The moving rod of an electric cylinder: it carries 82 kN, push and pull, between a rod end and a nut carrier.
- Datum: the rod end's seating face; the carrier's register floor lies 410 mm behind it.
- Rod end: pilot 37.95 diameter, 6 long, then M36 x 1.5 from 10 to 42.
- Carrier: register 55 diameter, 5 deep; twelve M6 screws of class 12.9 on a 45 mm circle, reaching 11 mm into the tube.
- Outside: runs in a composite bush of 55.05 bore and under a polyurethane wiper, at up to 890 mm/s.
- Inside: a 30 mm screw enters from the rear; its polymer tip support, 34.0 across, slides in the bore.
- At full stroke the load acts 366 mm ahead of the bush.
- Dust and splashes outside. Yearly need: 2,000.

A sealed sliding surface is the costly part of this piece, so it is bought: S355 piston-rod tube of 55 mm, ground to f7 and hard chromed. It is sawn to 410 mm, then drilled out and honed.

The bore is 34.5. That passes the screw, guides the tip support with 0.5 mm of play, and is also the core of the M36 x 1.5 thread, so the front is tapped without a step. A 38 mm pilot bore, 7 deep, takes the rod end's side load ahead of the thread.

At the rear, twelve M6 holes are tapped 14 deep in the wall. This is the weakest section: 82,000 / 1,098 = 75 MPa. Buckling is remote. Even with a free end, 366 mm out, the Euler load is about 1.5 MN, so the tube would yield first.

The model, in OpenSCAD:

```openscad
// Push tube. Cut from piston-rod tube, which comes ground to f7 and hard chromed.

$fn = 96;
eps = 0.01;

STROKE = 300;
EXTENDED = 100;  // how far the rod is drawn run out from its retracted place; the tube's length does not depend on it
OVERTRAVEL = 2;  // from each end of the stroke to its bumper
LEAD_IN = 0.5;
PROFILE_AT = 65;
SPIGOT_L = 5;
ROD_D = 55;
ROD_BORE = 34.5;  // honed for the tip support, to the core of the rod end's thread
BUMPER_T = 10;
BUMPER_SUNK = 8;
FRONT_BUMPER_AT = PROFILE_AT + SPIGOT_L - BUMPER_SUNK;
RETRACTED = 51;  // from the front face of the cylinder's housing, where every ..._AT starts, to the rod end's shoulder
SHOULDER_AT = -RETRACTED - EXTENDED;
ROD_END_L = 20;
JOINT_D = 36;
JOINT_DEPTH = 46;
JOINT_PILOT = 38;  // it centres the rod end and takes its side load
JOINT_PILOT_L = 6;
TUBE_SUNK = 5;
TUBE_CIRCLE = 45;
CARRIER_AT = FRONT_BUMPER_AT + BUMPER_T + OVERTRAVEL + STROKE - EXTENDED;
TUBE_AT = SHOULDER_AT + ROD_END_L;
TUBE_L = CARRIER_AT + TUBE_SUNK - TUBE_AT;
NUT_BOLTS = 12;
NUT_TAP = 14;
NUT_DRILL = 17;
M6_D = 6;
M6_CORE = 5;

// Evenly spaced holes, with +x midway between two.
module on_circle(circle, count)
    for (k = [0 : count - 1])
        rotate(360 * (k + 0.5) / count)
            translate([circle / 2, 0, 0])
                children();

function toward(p, q, distance) = p + (q - p) / norm(q - p) * distance;

// Corners [diameter, z] or [diameter, z, chamfer] of a turned outline, as points [radius, z].
function chamfered(corners) =
    let (n = len(corners), points = [for (c = corners) [c[0] / 2, c[1]]])
    [
        for (k = [0 : n - 1])
            each len(corners[k]) == 2
                ? [points[k]]
                : [for (j = [k + n - 1, k + 1]) toward(points[k], points[j % n], corners[k][2])]
    ];

// Height of a 140 degree drill's point.
function drill_point(d) = d / 2 * tan(20);

// Drilled and tapped hole, down from z = 0.
module tapped(d, core, tap, drill)
    rotate_extrude()
        polygon([
            [0, eps],
            [0, -drill - drill_point(core)],
            [core / 2, -drill],
            [core / 2, -tap],
            [d / 2, -tap],
            [d / 2, eps]
        ]);

TUBE_D = ROD_D - 0.04;  // f7
TUBE_INSIDE = [
    [JOINT_PILOT, 0, LEAD_IN],
    [JOINT_PILOT, JOINT_PILOT_L + 1],
    [JOINT_D, JOINT_PILOT_L + 1],
    [JOINT_D, JOINT_DEPTH],
    [ROD_BORE, JOINT_DEPTH],
    [ROD_BORE, TUBE_L, LEAD_IN]
];
TUBE_OUTSIDE = [[TUBE_D, TUBE_L, LEAD_IN], [TUBE_D, 0, LEAD_IN]];

difference() {
    rotate_extrude()
        polygon(chamfered(concat(TUBE_INSIDE, TUBE_OUTSIDE)));
    translate([0, 0, TUBE_L])
        on_circle(TUBE_CIRCLE, NUT_BOLTS)
            tapped(M6_D, M6_CORE, NUT_TAP, NUT_DRILL);
}
```
